A depth camera looks out through a dark window low on the robot's belly. Design what holds the window in the shell, so that a scratched one can be changed from outside. We make 150 a year.

Measure x from the middle and heights from the floor. The opening in the 3 mm ABS shell is six-sided, with corners at x = ±25 at 407 mm, ±40 at 462 mm and ±22 at 504 mm; the bottom edge bows down to 399 mm. The window is 3 mm thick, 0.3 mm smaller all round, and must sit flush. It has holes for two M4 screws at x = ±31, 455 mm up.

The camera's body, 30 mm wide and 90 mm high, is centred at 455 mm, with its front about 12 mm behind the shell's inner surface at that height, 7 mm at the camera's top and 21 mm at its foot. Its view must stay free. The belly is slightly curved; its surface is supplied.

The window needs a ledge behind its edge, and the shell is too thin to hold threads. A ring glued behind the opening gives both. It reaches 8 mm outward under the shell for the bond, and 4 mm inward as the ledge. As shell and window are equally thick, one continuous curved face on the ring sets them flush.

The ring is 2.5 mm thick. At the screws it grows into two bosses, 12 mm across and 10 mm deep, with heat-set M4 inserts, so the threads survive repeated changes. They end about level with the camera's front and stand beside its body: their inner edges are at about x = 23 mm, the camera's side at 15 mm.

The ring's inner edge is level with the camera's outline at the top and outside it elsewhere. Sintered nylon follows the belly's curve without a tool, and is dyed black so that it does not show through the window.

CAD program (CadQuery, mm):

```python
"""Window frame. Glued behind the depth window's opening; the window is screwed on it."""

import math
import cadquery as cq

WALL = 3
GLUE = 0.1
BODY_ROWS = [(214, 228, -228, 228, 0, 0), (242, 223, -223, 223, 0, 0), (262, 208, -208, 208, 0, 0), (281, 193, -193, 193, 0, 0),
             (307, 180, -180, 180, 0, 0), (370, 166, -166, 166, 0, 0), (440, 155, -151, 154, 0.04, 0), (520, 149, -141, 147, 0.17, 0.05),
             (620, 152, -138, 145, 0.32, 0.1), (720, 157, -136, 144, 0.5, 0.12), (810, 165, -129, 143, 0.7, 0.16), (880, 175, -114, 141, 0.8, 0.25),
             (940, 184, -91, 138, 0.78, 0.4), (1000, 186, -60, 135, 0.58, 0.58), (1034, 171, -42, 131, 0.34, 0.66), (1055, 142, -24, 123, 0.18, 0.58),
             (1066, 101, 0, 107, 0.05, 0.4), (1070, 45, 26, 78, 0, 0.1)]
SEAM_Z, PART_LEAN, FLANK_DRAFT = 364, 4, 3  # the shells part in a plane that leans back from the skirt's seam
CHIN_AT = (0, -146, 856)
HEX_WINDOW, HEX_LOW, WINDOW_SCREW_AT = [(25, 407), (40, 462), (22, 504)], 399, (31, 455)
LIP_T = 2.5


def sin(angle):
    return math.sin(math.radians(angle))


def cos(angle):
    return math.cos(math.radians(angle))


def meeting(solid, point, way):
    """Where a line from inside, through point and along way, meets a skin: a plane that looks out of it."""
    inside = cq.Edge.makeLine(point, point + way * 100).intersect(solid)
    spot = max((vertex.Center() for vertex in inside.Vertices()), key=lambda end: end.dot(way))
    skin = max(solid.Faces(), key=lambda face: face.Area())
    normal = skin.normalAt(spot)
    if normal.dot(way) < 0:
        normal = normal * -1
    return cq.Plane(spot, cq.Vector(0, 0, 1).cross(normal), normal)


def smooth(rows, count):
    """Rows at even steps on splines through the given ones."""
    knots = [0.0]
    for a, b in zip(rows, rows[1:]):
        knots.append(knots[-1] + math.hypot(b[0] - a[0], max(abs(v - u) for u, v in zip(a[1:4], b[1:4]))))
    columns = [cq.Edge.makeSpline([cq.Vector(t, v, 0) for t, v in zip(knots, column)], parameters=knots) for column in zip(*rows)]
    return [[column.positionAt(knots[-1] * k / (count - 1), mode="parameter").y for column in columns] for k in range(count)]


def oval(turn, square):
    """A point of a unit outline between a circle (0) and a rounded square (1)."""
    c, s = cos(turn), sin(turn)
    size = 1 - square + square * (abs(c) ** 5 + abs(s) ** 5) ** 0.2
    return c / size, s / size


def lofted(rings, depth):
    """The solid that lies depth under the skin through open rings of points, which are shut by a chord."""
    wires = []
    for k, ring in enumerate(rings):
        below, above, count = rings[max(k - 1, 0)], rings[min(k + 1, len(rings) - 1)], len(ring)
        beside = [ring[0], *ring, ring[-1]]
        moves = [(above[i] - below[i]).cross(beside[i + 2] - beside[i]).normalized() * depth for i in range(count)]
        if k in (0, len(rings) - 1):  # the ends stay flat
            normal = (ring[count // 3] - ring[0]).cross(ring[2 * count // 3] - ring[0]).normalized()
            rise = sum(move.dot(normal) for move in moves) / count
            rise = math.copysign(depth, rise) if abs(rise) > 0.8 * abs(depth) else rise
            moves = [move + normal * (rise - move.dot(normal)) for move in moves]
        points = [point + move for point, move in zip(ring, moves)]
        curve = cq.Edge.makeSpline(points, parameters=[float(i) for i in range(count)])
        wires.append(cq.Wire.assembleEdges([curve, cq.Edge.makeLine(points[-1], points[0])]))
    return cq.Solid.makeLoft(wires)


PULL = cq.Vector(0, -cos(PART_LEAN), sin(PART_LEAN))
# the front shell as seen along its pull, with x and height as on its belly
ELEVATION = cq.Plane((0, CHIN_AT[1] - SEAM_Z * sin(PART_LEAN), SEAM_Z - SEAM_Z * cos(PART_LEAN)), (1, 0, 0), PULL)


def torso(depth=0):
    """The front half of the torso, depth under its skin; it runs on past the parting."""
    rings, lean = [], sin(PART_LEAN) / cos(PART_LEAN)
    for z, half, front, _, square, _ in smooth(BODY_ROWS, 46)[2:]:
        mid, square = (z - SEAM_Z) * lean, max(square, 0)
        reach = abs(front - mid)
        draft = sin(FLANK_DRAFT) * min(max(z - SEAM_Z, 0) / 150, 1)
        flat = [(c * (half - draft * reach * s * (1 - s) ** 2), reach * s) for c, s in (oval(9 * k, square) for k in range(21))]
        past = max(flat[1][1], 10)
        flat = [(half + draft * past, -past), *flat, (-half - draft * past, -past)]
        rings.append([cq.Vector(-x, mid - y, z) for x, y in flat])
    return lofted(rings, depth)


def hex_outline():
    (x0, z0), (x1, z1), (x2, z2) = HEX_WINDOW
    return (
        cq.Workplane(ELEVATION)
        .workplane(offset=-45)
        .moveTo(x0, z0)
        .lineTo(x1, z1)
        .lineTo(x2, z2)
        .lineTo(-x2, z2)
        .lineTo(-x1, z1)
        .lineTo(-x0, z0)
        .threePointArc((0, HEX_LOW), (x0, z0))
        .close()
    )


# the outline's corners are rounded by 2, then it grows by 8
ring = hex_outline().offset2D(-2).offset2D(2 + 8).extrude(85)
ring = ring.cut(hex_outline().offset2D(-4).extrude(85))

screw = meeting(torso(), ELEVATION.toWorldCoords(WINDOW_SCREW_AT), PULL)
screw_top = cq.Workplane(screw).workplane(offset=1 - WALL - GLUE)
bosses = screw_top.circle(12 / 2).extrude(-11).mirror("YZ", union=True)
screw_top = cq.Workplane(screw).workplane(offset=1 - WALL - GLUE)
bores = screw_top.circle(5 / 2).extrude(-9).mirror("YZ", union=True)  # for heat-set inserts M4

frame = (
    ring.cut(cq.Workplane(obj=torso(WALL + GLUE + LIP_T)))
    .union(bosses)
    .intersect(cq.Workplane(obj=torso(WALL + GLUE)))
    .cut(bores)
)

result = frame
```
